- Closes the top of an unloader valve, guides its 8 mm piston and carries the pressure adjuster; 5,000 a year.
- Datum: the valve body's top face, up positive. The body's bore is 20.5 mm to -3, M20 x 1.5 to -14, then 18.5 mm to -17.
- A loose stem guide, 13.9 mm across with a 6 mm bore, ends at -17 and must be kept down.
- Water at 250 bar enters the bore's corner at -16.5 and must reach the piston's underside.
- The piston's O-ring lies between -7 and -2 over its travel. It is fitted from below.
- A 17.1 mm spring on a 17 mm seat works above +10, with up to 490 N.
- The adjuster has an M22 x 1 female thread. Its lower end moves between +14.6 and +21.1. A 6 mm locknut sits below it.

Pressure tries to blow this piece out: 25 MPa on the ring between 20.5 and 8 mm is 7.0 kN. An M20 x 1.5 thread 8.5 mm long holds it. I turn it from 24 mm hexagon bar in C360 brass, and the hexagon seats on the body.

Above the thread a 17.3 mm neck leaves room for a 17 x 2 mm O-ring. Below it a 13 mm nose reaches to -16.8, which keeps the stem guide within 0.2 mm. A 2.5 mm cross drilling through the nose brings water under the piston. There the bore is 9 mm and narrows to 8 mm above, so the piston's O-ring never scrapes over the holes on its way in.

The 8 mm bore runs up to +7, past the O-ring's whole travel. Above it a 17.5 mm bore guides spring and seat. The M22 x 1 thread outside runs to +33, which leaves nearly 12 mm of overlap at the adjuster's highest position.

CAD program (CadQuery, mm):

```python
"""Piston housing."""

import math

import cadquery as cq

LEAD = 0.5


def turned(outline):
    """The solid inside a turned outline of (d, z) points."""
    points = [(0, outline[0][1]), *[(d / 2, z) for d, z in outline], (0, outline[-1][1])]
    return cq.Workplane("XZ").polyline(points).close().revolve(360, (0, 0), (0, 1))


BODY_TOP = 31
HOUSING_THREAD = (20, 1.5)
GUIDE_Z = (7, 14)
PISTON_D = 8
KNOB_THREAD = (22, 1)
HOUSING_HEX, HOUSING_TOP, HOUSING_L, NOSE_END = (24, 7), 33, 11.5, GUIDE_Z[1] + 0.2 - BODY_TOP
HOUSING = [
    (13, NOSE_END),
    (13, -HOUSING_L),
    (HOUSING_THREAD[0] - 2, -HOUSING_L),
    (HOUSING_THREAD[0], -HOUSING_L + 1),
    (HOUSING_THREAD[0], -3),
    (17.3, -3),
    (17.3, 0),
    # a hexagon whose corners are turned off at 30 degrees
    (27.1, 0),
    (27.1, HOUSING_HEX[1] - 1.1),
    (HOUSING_HEX[0] - 0.5, HOUSING_HEX[1]),
    (20.5, HOUSING_HEX[1]),
    (20.5, 8.6),
    (KNOB_THREAD[0], 8.6),
    (KNOB_THREAD[0], HOUSING_TOP - 0.7),
    (KNOB_THREAD[0] - 1.4, HOUSING_TOP),
]
HOUSING_BORE = [
    (PISTON_D + 2 * LEAD, NOSE_END),  # wider at the cross holes, to spare the O-ring
    (PISTON_D + 2 * LEAD, -12.5),
    (PISTON_D, -11.5),
    (PISTON_D, HOUSING_HEX[1]),
    (17.5, HOUSING_HEX[1]),
    (17.5, HOUSING_TOP),
]

hexagon = (
    cq.Workplane("XY", origin=(0, 0, NOSE_END))
    .polygon(6, HOUSING_HEX[0] / math.cos(math.radians(30)))
    .extrude(HOUSING_TOP - NOSE_END)
)
cross_hole = cq.Workplane("XZ", origin=(0, 0, NOSE_END + 2.3)).circle(2.5 / 2).extrude(20, both=True)

result = turned(HOUSING).cut(turned(HOUSING_BORE)).intersect(hexagon).cut(cross_hole)
```
